A phone clamp tilts and turns on a ball joint. This piece presses on the back of the ball and gives the joint its steady drag.

- Datum: the ball's centre, + toward the back.
- Ball: 12 mm, hard-anodised aluminium, with a flat at +5.7. It tilts 20° and turns all round, by hand.
- The front half of the ball lies in a fixed seat that ends at about +0.6.
- Behind: a disc spring, 12.5 mm outside, 6.2 mm inside, 0.62 mm high under its load of 110 N. Its outer edge faces the ball.
- The spring rests on the floor of a screwed adjuster, at +7.02. The adjuster's bore is 14.2 mm and its open end lies at +4.9.
- The motion should start without a jerk, and the ball's coating must not be scratched.
- Used indoors and dry; one in each of 40,000 mounts a year.

Smooth drag without grease on a hard coating calls for acetal: it slides evenly and is softer than the ball. It is moulded in one simple pull, with the core forming the seat.

The cup runs from +2.2 to +6.4. Its front thus stays clear of the fixed seat, and its back puts the spring at its 0.62 mm working height. The outside is 14 mm at the front and tapers to 13.86 mm at the back, to leave the mould, so the adjuster's bore guides it with about 0.15 mm all round, and the spring's 12.5 mm edge has a full face to stand on.

The spherical seat has the ball's own radius. A 6 mm hole through the middle keeps the contact on a ring and clears the ball's flat when the clamp is level. The ring's projected area is π × (5.58² - 3²) = 70 mm², so 110 N gives 1.6 MPa, which is low for acetal.

CAD program (build123d, mm):

```python
"""Ball cup. The ball's centre lies at z = -3.3, and +z points toward the back."""

import functools
from build123d import *

BALL_Z = -3.3
BALL_D = 12
CUP_D, CUP_LOW, CUP_TOP = 14, BALL_Z + 2.2, BALL_Z + 6.4


def outline(points, plane=Plane.XY):
    """A closed outline; a third number rounds that corner."""
    with BuildSketch() as sketch:
        Polygon(*[p[:2] for p in points], align=None)
        for x, y, radius in (p for p in points if len(p) == 3):
            fillet(sketch.vertices().sort_by_distance((x, y, 0))[0], radius)
    return plane * sketch.sketch


def turned(points, at=Plane.XY, mode=Mode.ADD):
    """Revolves a half section (radius, height) about the z axis of a plane."""
    return revolve(outline(points, Plane(at.origin, x_dir=at.x_dir, z_dir=-at.y_dir)), Axis(at.origin, at.z_dir), mode=mode)


@functools.cache
def make_ball_cup():
    with BuildPart() as cup:
        turned([(3, CUP_LOW), (CUP_D / 2, CUP_LOW), (CUP_D / 2 - 0.07, CUP_TOP, 0.3), (3.05, CUP_TOP), (3, CUP_TOP - 1.3)])
        with Locations((0, 0, BALL_Z)):
            Sphere(BALL_D / 2, mode=Mode.SUBTRACT)
    return cup.part


result = make_ball_cup()
```
